- 100,000 a year, for the door of a food drum in an oven.
- Holds down a sprung wire latch, so that the wire bends only ahead of the clip.
- Datum: the point midway between the latch's two legs, on the face of the door's frame.
- Legs: 1.2 mm wire, parallel, centres 5.5 mm either side, lying on the face.
- Frame: hemmed 0.6 mm stainless sheet. Its border is 9 mm wide along the legs, curved to 59 mm radius that way, and straight across them for 60 mm each way.
- Lifting the latch pulls the two legs off the face with about 50 N in all.
- Hot fat, 250 °C, dishwasher.

Fifty newtons is a lot for a small clip, and any give in it would pass the bending back to the latch's anchored end. I use a saddle over both legs, in 1.2 mm stainless 304, pressed in a progressive die.

It is 5 mm wide, so it sits within the border and the frame's curve leaves it only about 0.05 mm of rock. The flat crown sits 1.2 mm up, right on the wires. Ramps at 30 degrees lead down to a 6 mm foot on each side, which has room for a spot weld. The whole clip is 29 mm long.

Each side takes 25 N, about 6 mm from the middle of its foot: 25 × 6 / 1.2 = 125 MPa. Annealed 304 yields at 205 MPa cold, but at only about 135 MPa at 250 °C, so the clip holds when hot with about 8% to spare. In 0.6 mm sheet the same sum gives 500 MPa, and the clip would open up. Bends have an inside radius of one thickness.

The model, in FreeCAD:

```python
"""Latch clip. A saddle over both legs of the latch, its feet on z = 0."""

from math import cos, radians, sin

import FreeCAD as App
import Part
from FreeCAD import Vector

CORNER = 1  # radius of the feet's outer corners
WIRE = 1.2
LATCH_W = 11
CLIP_T, CLIP_W, CLIP_FOOT, CLIP_ANGLE = 1.2, 5, 6, 30  # a saddle holds the legs down, so that no weld lies where they bend
CLIP_RAMP = (WIRE - 3 * CLIP_T * (1 - cos(radians(CLIP_ANGLE)))) / sin(radians(CLIP_ANGLE))

radius = 1.5 * CLIP_T
inner, outer = radius - CLIP_T / 2, radius + CLIP_T / 2  # bend radii of the two skins
s, c = sin(radians(CLIP_ANGLE)), cos(radians(CLIP_ANGLE))
half_s, half_c = sin(radians(CLIP_ANGLE / 2)), cos(radians(CLIP_ANGLE / 2))

# centres of the two bends
shoulder_x, shoulder_z = LATCH_W / 2, WIRE + CLIP_T / 2 - radius
ankle_x, ankle_z = shoulder_x + 2 * radius * s + CLIP_RAMP * c, CLIP_T / 2 + radius
toe_x = ankle_x + CLIP_FOOT


def point(x, z):
    return Vector(x, -CLIP_W / 2, z)


def line(start, end):
    return Part.LineSegment(start, end).toShape()


def shoulder(r):
    """Points at the start, middle and end of the shoulder bend."""
    return [point(shoulder_x + r * i, shoulder_z + r * k) for i, k in ((0, 1), (half_s, half_c), (s, c))]


def ankle(r):
    """Points at the start, middle and end of the ankle bend."""
    return [point(ankle_x - r * i, ankle_z - r * k) for i, k in ((s, c), (half_s, half_c), (0, 1))]


upper_shoulder, upper_ankle = shoulder(outer), ankle(inner)
lower_shoulder, lower_ankle = shoulder(inner), ankle(outer)

profile = Part.Wire([
    # upper skin, from the crown out to the foot
    line(point(0, WIRE + CLIP_T), upper_shoulder[0]),
    Part.Arc(*upper_shoulder).toShape(),
    line(upper_shoulder[2], upper_ankle[0]),
    Part.Arc(*upper_ankle).toShape(),
    line(upper_ankle[2], point(toe_x, CLIP_T)),
    # lower skin, back to the crown
    line(point(toe_x, CLIP_T), point(toe_x, 0)),
    line(point(toe_x, 0), lower_ankle[2]),
    Part.Arc(*reversed(lower_ankle)).toShape(),
    line(lower_ankle[0], lower_shoulder[2]),
    Part.Arc(*reversed(lower_shoulder)).toShape(),
    line(lower_shoulder[0], point(0, WIRE)),
    line(point(0, WIRE), point(0, WIRE + CLIP_T)),
])
clip = Part.Face(profile).extrude(Vector(0, CLIP_W, 0))

# upright edges at the end of the foot
corners = [
    e for e in clip.Edges
    if e.CenterOfMass.x > toe_x - 0.001 and abs(e.CenterOfMass.y) > CLIP_W / 2 - 0.001
]
clip = clip.makeFillet(CORNER, corners)

result = clip.fuse(clip.mirror(Vector(0, 0, 0), Vector(1, 0, 0))).removeSplitter()
Part.show(result)
```
